Two pairs of batteries feed an aircraft's lift motors at 44 V. This conductor joins both positive leads and passes the current on to the arming plug.

- Datum: its middle; y runs along it.
- Battery leads arrive from below at y -95 and 95, the arming lead at y 40. Each wire end needs a 7 mm hole. A converter's thin wire needs 3 mm at y -10.
- Two M4 nylon screws at y -78 and 78 clamp it between an insulating base and a guard. The guard also lies on two neighbouring conductors 3 mm thick.
- The next conductor's edge is 16 mm from this one's centreline; keep at least 8 mm of air.
- The base is 218 mm long.
- Current: 220 A for minutes, 500 A for seconds, half from each battery pair.
- All wires are soldered. 100 a year.

Each battery pair enters at its own end, so no stretch of the bar carries more than half the current: 110 A in hover and 250 A at the peak.

I use copper, 14 x 3 mm. The 3 mm matches the neighbours under the common guard, and the 14 mm leaves 9 mm of air to the next bar. On the full 42 mm² hover gives 2.6 A/mm². The longer run, from y -95 to 40, has 0.055 mΩ and makes 0.7 W, or 3.5 W at 250 A, which the bar sheds easily.

At 210 mm long it keeps 6.5 mm of copper beyond the end holes. Three 7 mm holes and one of 3 mm take the wires, so that each is held by its hole while it is soldered. Two of 4.5 mm pass the clamping screws.

The shape is flat, so a laser cuts it. Tumbling takes off the burrs that could cut insulation, and the clean copper takes solder without plating.

The model, in CadQuery:

```python
"""Plus bar."""

import cadquery as cq

BUS_SIZE = (14, 210, 3)
FUSE_Y = 95
ARMING_Y = 40
STANDBY_Y = -10
BUS_FEEDS = (-FUSE_Y, ARMING_Y, FUSE_Y)  # wires from below
BUS_SCREWS_Y = (-78, 78)

result = (
    cq.Workplane("XY")
    .box(*BUS_SIZE, centered=(True, True, False))
    .edges("|Z")
    .fillet(3)
    .faces(">Z")
    .workplane(origin=(0, 0, 0))
    .pushPoints([(0, y) for y in BUS_FEEDS])
    .hole(7)
    .pushPoints([(0, STANDBY_Y)])
    .hole(3)
    .pushPoints([(0, y) for y in BUS_SCREWS_Y])
    .hole(4.5)
)
```
